Three AAA cells lie side by side in a handset and are joined in series. This part links two neighbours at one end, touching one plus and one minus. Two per handset: 40,000 a year.

Datum: the inner face of the compartment's end wall, heights from the sole. Cell axes are at 7.5 mm, 10.8 mm apart. A cell 44.3 mm long lies centred in a 48.6 mm compartment. The wall is 1.3 mm thick and 17.8 mm wide, and ends at 17 mm. Its inner face carries two barbs, 10.8 mm apart and 15.1 mm up, each 1.4 wide, 0.9 high and 0.4 proud.

Above each cell end, the roof opens 7.4 wide by 3.2 out from the wall; stop ribs below leave the same width. Press each cell with 1 to 3 N over the permitted range of lengths. The current is 60 mA. Fit from above, without tools.

One strip can be clip, link and springs together. It is stamped from 0.2 mm phosphor bronze, which is springy and conducts well, with a nickel finish.

The strip folds over the wall's top with its legs 1.3 mm apart, so it straddles the wall. Two eyes, 1.8 × 1.2 mm, snap over the barbs and keep it from riding up.

On the cell side it forks into two leaves, each 7 mm wide to pass between the ribs. The back leg stays whole and joins them. Because the leaves are separate, a long cell doesn't lift the contact off its shorter neighbour.

Each leaf slopes out to a crest 6.9 mm above the sole, near the cell's axis, then turns back so that the cell slides in over it. I estimate 1.0 N on the shortest cell, which is the least allowed and leaves no margin, and 2.5 N with 460 MPa on the longest. Both are to be tested.

The program draws the leaves free. Made to the shape in which a 44.3 mm cell holds them, they would press such a cell with almost nothing instead of at least 1 N, and would miss a 43.3 mm cell by 0.5 mm at each end. So each leaf is bent 7° further out at its root, 14 mm above the sole, which moves the crest 0.9 mm further from the wall. A 43.3 mm cell then bends each leaf by 0.4 mm and a 44.5 mm cell by 1.0 mm, so 2.5 N on the long one means 1.0 N on the short one. The free crests stand 3.04 mm from the wall and pass the roof's 3.2 mm opening. The tips stand 1.75 mm out, short of the 2.05 mm that a centred 44.5 mm cell leaves, so it slides in over them. One put in more than 0.3 mm off centre can catch a tip and bend it, so this is to be tested too.

The part in FreeCAD (millimetres):

```python
"""Bridge contact."""

import math

import FreeCAD as App
import Part
from FreeCAD import Vector

AAA_L = 44.3
AAA_PITCH = 10.8
BOX_L = 48.6
BOX_WALL = 1.3
LEAF_T = 0.2
LEAF_W = 7
LEAF_R = 0.4
CLIP_TOP = 17
LEAF_BACK, LEAF_FORK, LEAF_ROOT, LEAF_CREST, LEAF_TIP = 11, 14.8, 14, 6.6, (0.5, 4.4)  # heights along a contact, and its leaf's tip, as a cell AAA_L long holds them
LEAF_FREE = 7  # degrees by which a free leaf is bent further out at its root
BARB_Z, BARB, EYE = 15.1, (0.4, 1.4, 0.9), (1.8, 1.2)  # a barb on the tab snaps into an eye above each leaf


def leaf_line():
    """The middle of a free contact's strip: x from the compartment's end wall toward the cell, and z."""
    back, over, crest = -BOX_WALL - LEAF_T / 2, CLIP_TOP + LEAF_R + LEAF_T / 2, (BOX_L - AAA_L) / 2 - LEAF_T / 2 + 0.06
    root = Vector(LEAF_T / 2, 0, LEAF_ROOT)
    bend = App.Rotation(Vector(0, -1, 0), LEAF_FREE)
    free = [root + bend.multVec(Vector(x, 0, z) - root) for x, z in ((crest, LEAF_CREST), LEAF_TIP)]
    return [Vector(back, 0, LEAF_BACK), Vector(back, 0, over), Vector(LEAF_T / 2, 0, over), root, *free]


def across(direction):
    """The unit vector square to a direction in the XZ plane."""
    return direction.cross(Vector(0, 1, 0)).normalize()


def strip_side(points, radius, offset):
    """One side of a strip whose middle line is rounded to radius at its corners: its edges, start and end."""
    edges = []
    first = start = points[0] + across(points[1] - points[0]) * offset
    for before, corner, after in zip(points, points[1:], points[2:]):
        u = (corner - before).normalize()
        v = (after - corner).normalize()
        half = u.getAngle(v) / 2
        setback = radius * math.tan(half)
        middle = corner + (v - u).normalize() * (radius / math.cos(half) - radius)
        arc_start = corner - u * setback + across(u) * offset
        arc_middle = middle + across(u + v) * offset
        arc_end = corner + v * setback + across(v) * offset
        edges.append(Part.LineSegment(start, arc_start).toShape())
        edges.append(Part.Arc(arc_start, arc_middle, arc_end).toShape())
        start = arc_end
    end = points[-1] + across(points[-1] - points[-2]) * offset
    edges.append(Part.LineSegment(start, end).toShape())
    return edges, first, end


leaves = 2

width = LEAF_W + (leaves - 1) * AAA_PITCH
line = leaf_line()
left, left_start, left_end = strip_side(line, LEAF_R + LEAF_T / 2, LEAF_T / 2)
right, right_start, right_end = strip_side(line, LEAF_R + LEAF_T / 2, -LEAF_T / 2)
tip = Part.LineSegment(left_end, right_end).toShape()
foot = Part.LineSegment(right_start, left_start).toShape()
profile = Part.Face(Part.Wire(left + [tip] + right[::-1] + [foot]))
clip = profile.translated(Vector(0, -width / 2, 0)).extrude(Vector(0, width, 0))

if leaves == 2:
    gap = AAA_PITCH - LEAF_W
    clip = clip.cut(Part.makeBox(5, gap, LEAF_ROOT, Vector(-BOX_WALL / 2, -gap / 2, LEAF_FORK - LEAF_ROOT)))

for i in range(leaves):
    y = (i - (leaves - 1) / 2) * AAA_PITCH
    corner = Vector(-0.5, y - EYE[0] / 2, BARB_Z + BARB[2] / 2 - EYE[1] / 2)
    clip = clip.cut(Part.makeBox(1, *EYE, corner))

result = clip
Part.show(result)
```
